- Connects the output of a robot joint's reducer to the next link. 240 a year.
- Reducer face (datum): 134 mm across, centring recess 64 and 3 deep, twelve M8 threads on a 100 circle, and a 6 mm hole on the same circle, midway between two threads, for a locating pin whose thinner 5 mm shank sits in this part.
- Link: a socket of 160 bore, 29 deep, whose mouth lies at the datum. Eight M8 screws come in radially, 18.5 from the datum; depending on the link they reach 12 or 22 mm inside the bore.
- A cable tube, 35 outside and 31 inside, comes through the middle from the reducer's side, is fixed here and turns with the part.
- Load: 1,530 N m peak torque, 1,127 N m tilting, reversing.
- Must come apart for service.

Torque enters through twelve screws on a 50 mm radius: 1,530 / 0.05 / 12 = 2,550 N each, to be held by friction. That takes about 17 kN of clamping per screw, and I tighten to some 25, with screws of class 12.9, because 8.8 would yield at 23. Under a 13 mm head over a 9 mm hole this presses 360 MPa, more than 6061 stands, so the hub is 7075-T6.

It is turned from bar as a cup. An 11 mm web lies on the reducer, with a 2.5 mm spigot that centres it; the pin only sets the angle. The rim is 29 long and fills the socket. Its wall is 22.7 thick, so the deepest radial screws still end inside it and can't touch the screw heads in the 114.5 recess. Eight M8 threads at an 80 mm radius carry 2.4 kN each at peak.

The cable tube is bonded into a 35.15 bore and stops against a 2 mm lip with the tube's own inside diameter, so cables meet no step.

CAD program (build123d, mm):

```python
"""Large hub. The reducer's face is at z = 1, and the link's socket lies above it."""

import math
from functools import cache
from build123d import *

class Sizes:
    """The named sizes of one member of a family of pieces."""

    def __init__(self, **sizes):
        self.__dict__.update(sizes)


JOINT_GAP = 1  # between a housing and the link that it turns
CLEAR = {3: 3.4, 4: 4.5, 5: 5.5, 6: 6.6, 8: 9, 10: 11, 12: 13.5}
HEAD = {3: 5.5, 4: 7, 5: 8.5, 6: 10, 8: 13, 10: 16, 12: 18}  # ISO 4762
SLIP = 0.04  # play of a pilot, off the male part
THIN_BOND = 0.15
TIGHT = 0.02  # interference of a press fit
LEAD = 0.5  # lead-in chamfer
CASE_WALL = 11
PILOT = 2.5  # length of centring spigots
BOARD = 1.6
CARRIER_WALL = 4
CARRIER_FLOOR = 7
ENCODER_ROOM = 12
SPACER = 3
DIAMOND_STEP = 1


def drive(**sizes):
    """A drive's sizes, and the levels along its axis that follow from them."""
    j = Sizes(**sizes)
    j.seat = JOINT_GAP - j.out_z
    j.back = j.seat - j.depth
    j.input_end = j.back - j.input_len
    j.rotor_top = j.input_end - j.shaft_flange
    j.stack_end = j.rotor_top - 1 - j.stack
    j.rotor_end = j.stack_end - 1
    j.wall_top = j.stack_end - j.winding - 2
    j.case_end = j.wall_top - CASE_WALL
    j.brake_end = j.case_end - j.brake_len
    j.shaft_end = j.brake_end - 6
    j.reader_z = j.brake_end - ENCODER_ROOM
    j.floor_z = j.reader_z - BOARD
    j.carrier_end = j.floor_z - CARRIER_FLOOR
    j.board_z = j.carrier_end - SPACER
    j.tube_top = JOINT_GAP + j.web - 2
    j.tube_end = j.board_z
    j.carrier_d, j.reader_d = j.case_d + CARRIER_WALL, j.magnet_d + 18
    j.race_d = (j.tube_bearing[0] + j.tube_bearing[1]) / 2  # parts the two rings of the cable tube's bearing
    j.ring_end = j.seat - 3 * j.flange_m  # the housing is thick down to here
    j.flats = j.journal - 1 - 2 * j.flat  # across the two flats that drive the brake's disc
    return j


LARGE = drive(  # axes 1 and 2
    name="Large", size=50, ratio=160, rated=1050, peak=1530, average=1096, tilt=1127, speed=120, flange_d=195, flange_t=18, flange_pcd=180, flange_n=12, flange_m=6, flange_screw=30,
    body_d=160, depth=40, out_z=32, out_d=134, out_pcd=100, out_n=12, out_m=8, out_screw=25, dowel=6, bore=52, input_d=70, input_len=11, input_pcd=61, input_m=4, input_screw=50,
    stator_d=132, gap_d=101, rotor_bore=84, stack=37, winding=7, torque=9, shaft_flange=2, journal=50, flat=1.5, shaft_bore=38, bearing="6810", bearing_d=65,
    case_d=142, case_flange=7, case_pcd=150, case_m=4, case_screw=16, lead_d=7, brake=9, brake_d=118, brake_len=16, brake_pcd=104, post_pcd=80, post_m=4, magnet_d=68,
    hub_d=160, hub_len=29, web=11, radial_n=8, radial_m=8, radial_z=18.5, tube_d=35, tube_wall=2, tube_bearing=(40, 50, 6), board="Large", board_d=128, board_hole=36, heat_pad=(20, 30),
    grams=dict(case=6500, output=2000, input=690, stator=1460, rotor=580, bearing=26, tube_bearing=11, brake=650, disc=110, ring=45, reader=22))
UP = (Align.CENTER, Align.CENTER, Align.MIN)
CUT = Mode.SUBTRACT


def outline(points, plane=Plane.XY):
    """A polygon; a third number on a corner is its chamfer."""
    corners = []
    for before, point, after in zip(points[-1:] + points[:-1], points, points[1:] + points[:1]):
        if len(point) == 2:
            corners.append(point)
        else:
            here = Vector(point[:2])
            corners += [tuple(here + (Vector(other[:2]) - here).normalized() * point[2])[:2] for other in (before, after)]
    if sum(a[0] * b[1] - a[1] * b[0] for a, b in zip(corners, corners[1:] + corners[:1])) < 0:
        corners.reverse()
    with BuildSketch(plane) as sketch:
        Polygon(*corners, align=None)
    return sketch.sketch


def turned(profile, mode=Mode.ADD):
    """Revolves a half section, given as diameter and z, about the z axis."""
    revolve(outline([(p[0] / 2, *p[1:]) for p in profile], Plane.XZ), Axis.Z, mode=mode)


def disc(d, z0, z1, mode=Mode.ADD):
    with Locations((0, 0, min(z0, z1))):
        Cylinder(d / 2, abs(z1 - z0), align=UP, mode=mode)


def circle_of(pcd, n, z=0, start=0):
    return [Pos(pcd / 2 * math.cos(a), pcd / 2 * math.sin(a), z) for a in (math.radians(start + 360 * k / n) for k in range(n))]


def round_the_rim(d, n, z):
    """Places on a cylinder, each with its z axis pointing outward."""
    return [Rot(0, 0, 360 * (k + 0.5) / n) * Pos(d / 2, 0, z) * Rot(0, 90, 0) for k in range(n)]


def drilled(spots, d, depth):
    """Holes that go down the z axis of each place."""
    with Locations(*spots):
        disc(d, -depth, 0.5, CUT)


def spigot_threads(plug, z, depth):
    """Radial threads through the wall of a hub or spigot."""
    drilled(round_the_rim(plug.hub_d, plug.radial_n, z), plug.radial_m, depth + 1)


def output_holes(j, z):
    return circle_of(j.out_pcd, j.out_n, z, 180 / j.out_n)


@cache
def make_hub(j):
    top, web, recess = JOINT_GAP + j.hub_len, JOINT_GAP + j.web, j.out_pcd + HEAD[j.out_m] + 1.5
    way, low = j.tube_d - 2 * j.tube_wall, JOINT_GAP - PILOT
    with BuildPart() as hub:
        turned([(j.tube_d + THIN_BOND, low, LEAD), (j.bore + 12 - SLIP, low, LEAD), (j.bore + 12 - SLIP, JOINT_GAP), (j.hub_d - SLIP, JOINT_GAP, LEAD), (j.hub_d - SLIP, top, 1), (recess, top, LEAD), (recess, web),
                (way, web, 1), (way, j.tube_top), (j.tube_d + THIN_BOND, j.tube_top)])
        drilled(output_holes(j, web), CLEAR[j.out_m], j.web)
        drilled([Pos(j.out_pcd / 2, 0, web)], j.dowel - DIAMOND_STEP - TIGHT, j.web)
        spigot_threads(j, JOINT_GAP + j.radial_z, (j.hub_d - recess) / 2)
    return hub.part


result = make_hub(LARGE)
```
